A 17 kg gate valve hangs between two chambers in use, but stands upright on the bench during assembly and service. It then needs four feet, so that it doesn't rest on its air fittings.

Datum: the underside of the base plate, z down. The air fittings reach z = 11.7. Each foot sits under a 5.5 mm hole in the plate, which is 7.5 mm thick. Above the hole is an M5 thread, 10 mm deep, in an aluminium column. The hole's centre is 8 mm from the plate's edge, and nothing may stick out past that edge.

The signal plug is taken off before the valve is stood down. Allow for the full weight landing on one foot. The plate reaches 105 °C in service. At 300 valves a year, that makes 1,200 feet.

At 15 mm tall, the foot keeps the air fittings 3.3 mm off the bench. At 15 mm in diameter, it stays 0.5 mm inside the plate's edge.

One M5 screw passes up through foot and plate into the column, so it also helps clamp the plate. Its head sits in a counterbore 10 mm wide and 5.5 mm deep, clear of the bench. An M5 x 25 then has 25 - 9.5 - 7.5 = 8 mm left for the thread.

The counterbore leaves a ring to stand on, 2 mm wide after a 0.5 mm chamfer on the outer edge. The whole valve's 170 N on that ring is about 2.3 MPa, so strength doesn't choose the material. 6061-T6 bar turns quickly and stands the heat, where many plastics would creep under the screw.

The feet alone don't make the valve safe to leave standing. Across the 60 mm wide plate their rings span only 58 mm, and the valve stands 365 mm tall on them, so a push of 170 x 29 / 365 = 14 N at the lid tips it over. The plate's edge leaves no room for a wider stance, so the designer of the bench tools is asked for a bracket, bolted to the bench, that holds the housing by two of its M8 chamber threads before anyone lets go. The two threads are 316 mm apart and 292.5 mm above the bench, and the bracket touches the housing only at its ends, clear of the port seal. It has to hold against a 200 N push at the lid, which loads it with 200 x 365 / 292.5 = 250 N. The foot only carries the weight, and needs no change for the bracket.

The model, in CadQuery:

```python
"""Foot. Its standing end is at z = 0 and z points up, so the plate's underside is at z = 15."""

import cadquery as cq

FOOT_D = 15
FOOT_H = 15
FOOT_CHAMFER = 0.5
CLEAR = {3: 3.4, 4: 4.5, 5: 5.5, 6: 6.6, 8: 9}
HEAD_SEAT = {4: (8, 4.4), 5: (10, 5.5), 6: (11, 6.5), 8: (15, 8.5)}

result = (
    cq.Workplane("XY")
    .circle(FOOT_D / 2)
    .extrude(FOOT_H)
    .faces("<Z")
    .edges()
    .chamfer(FOOT_CHAMFER)
    .faces("<Z")
    .workplane()
    .cboreHole(CLEAR[5], *HEAD_SEAT[5])
)
```
